This is the stand of a small hand-cranked robot toy; positions are from the centre of its top, y to the rear. An upright bracket sits there, covering x ±13.2 and y −8.5 to +13.8 mm, with a tongue 7.8 × 1.8 mm, 4 mm long, pointing down at y +11.5. Two 2.2 × 8 mm screws with heads 4.2 mm wide and 1.8 mm high come up from below at x ±10, y +2, and must reach 6 mm into the bracket. A flat figure 111 mm wide rests on the top, in front of the bracket. A child may push a handle on the bracket with 20 N, 92 mm above the stand, while holding the stand to the table. The stand may take up 130 × 100 mm, and the whole toy must weigh under 100 g. We need 50,000 a year.

The push brings 20 × 92 = 1,840 N·mm into the middle of the top, and the load has to reach the table at the corners. A solid block of 115 × 75 × 10 mm would weigh 90 g, so I mould a shell in ABS with 2 mm walls. The 2 mm deck also leaves the screws their 6 mm in the bracket.

Ribs 1.2 mm thick and 6 mm deep run beside the bracket at x ±14. They join two long ribs at y ±24, which end in the corner feet. Arches between the feet let the stand sit on four places. The sides lean 3° so that the mould can shut on itself at the arches.

The tongue enters a cross-shaped socket, whose 8 × 2 mm slot leaves 0.1 mm a side. A collar under the deck makes it 5 mm deep. Five more such sockets and eight 2 mm holes share the deck. At 115 mm the stand is wider than the figure.

The model, in CadQuery:

```python
"""Base. The origin is the centre of its footprint on the table, y to the rear; its top is at z = 10."""

import math

import cadquery as cq

SHUT_DRAFT = 3
BORE_DRAFT = 0.5
ROOT_R = 0.5
BASE_W, BASE_D, BASE_H, BASE_R, BASE_EDGE_R = 115, 75, 10, 2, 1
BASE_WALL = 2
FOOT_L, ARCH_H, ARCH_SLOPE = 17, 4.5, 2
ROW_X, ROW_PITCH, ROW_HOLE = 50, 10.5, 2
SOCKET_XS, SOCKET_Y = (28.5, 47), 11.5
SOCKET_SLOT, SOCKET_KEY = (8, 2), (3, 7.5)
SOCKET_WALL, SOCKET_DEPTH = 1.2, 5
RIB_T, RIB_H, RIB_X, RIB_Y = 1.2, 6, 14, 24
FOOT_SCREWS, FOOT_SCREW_HOLE = [(-10, 2), (10, 2)], 2.6


def drafted_block(width, depth, height, corner_r, edge_r):
    """A block with rounded corners, drafted sides and a rounded top edge."""
    outline = cq.Sketch().rect(width, depth).vertices().fillet(corner_r)
    return (
        cq.Workplane("XY")
        .placeSketch(outline)
        .extrude(height, taper=SHUT_DRAFT)
        .faces(">Z")
        .edges()
        .fillet(edge_r)
    )


def base_skin():
    """The base as a solid block, before it is hollowed."""
    return drafted_block(BASE_W, BASE_D, BASE_H, BASE_R, BASE_EDGE_R)


under_deck = BASE_H - BASE_WALL
sockets = [(side * x, 0) for x in SOCKET_XS for side in (-1, 1)] + [(0, -SOCKET_Y), (0, SOCKET_Y)]

hollow = drafted_block(BASE_W - 2 * BASE_WALL, BASE_D - 2 * BASE_WALL, under_deck, BASE_R / 2, ROOT_R)
base = base_skin().cut(hollow)

# Arches leave a foot at each corner
for plane, length in (("XZ", BASE_W), ("YZ", BASE_D)):
    half = length / 2 - FOOT_L
    arch = (
        cq.Workplane(plane)
        .polyline([(-half, 0), (half, 0), (half - ARCH_SLOPE, ARCH_H), (ARCH_SLOPE - half, ARCH_H)])
        .close()
        .extrude(BASE_W, both=True)
    )
    base = base.cut(arch)

# Ribs carry the bracket's load to the feet, and each socket has a collar under the deck
for (x, y), length, width in (((0, RIB_Y), BASE_W - 1.5 * BASE_WALL, RIB_T), ((RIB_X, 0), RIB_T, 2 * RIB_Y)):
    ribs = (
        cq.Workplane("XY", origin=(0, 0, under_deck + ROOT_R))
        .pushPoints([(x, y), (-x, -y)])
        .rect(length, width)
        .extrude(-RIB_H - ROOT_R, taper=BORE_DRAFT)
    )
    base = base.union(ribs)

slot_collars = (
    cq.Workplane("XY", origin=(0, 0, under_deck))
    .pushPoints(sockets)
    .slot2D(*(size + 2 * SOCKET_WALL for size in SOCKET_SLOT))
    .extrude(BASE_WALL - SOCKET_DEPTH)
)
key_collars = (
    cq.Workplane("XY", origin=(0, 0, under_deck))
    .pushPoints(sockets)
    .rect(*(size + 2 * SOCKET_WALL for size in SOCKET_KEY))
    .extrude(BASE_WALL - SOCKET_DEPTH)
    .edges("|Z")
    .fillet(SOCKET_WALL)
)
base = base.union(slot_collars).union(key_collars)

# Cross sockets, drawn at their wider lower end
socket_growth = 2 * SOCKET_DEPTH * math.tan(math.radians(BORE_DRAFT))
socket_slots = (
    cq.Workplane("XY", origin=(0, 0, BASE_H - SOCKET_DEPTH))
    .pushPoints(sockets)
    .slot2D(*(size + socket_growth for size in SOCKET_SLOT))
    .extrude(SOCKET_DEPTH, taper=BORE_DRAFT)
)
socket_keys = (
    cq.Workplane("XY", origin=(0, 0, BASE_H - SOCKET_DEPTH))
    .pushPoints(sockets)
    .rect(*(size + socket_growth for size in SOCKET_KEY))
    .extrude(SOCKET_DEPTH, taper=BORE_DRAFT)
)
base = base.cut(socket_slots).cut(socket_keys)

# Two rows of small holes
row_holes = (
    cq.Workplane("XY", origin=(0, 0, BASE_H))
    .pushPoints([(side * ROW_X, k * ROW_PITCH) for side in (-1, 1) for k in (-2, -1, 1, 2)])
    .circle(ROW_HOLE / 2)
    .extrude(-BASE_WALL)
)
foot_screw_holes = (
    cq.Workplane("XY", origin=(0, 0, BASE_H))
    .pushPoints(FOOT_SCREWS)
    .circle(FOOT_SCREW_HOLE / 2)
    .extrude(-BASE_WALL)
)
base = base.cut(row_holes).cut(foot_screw_holes)

result = base
```
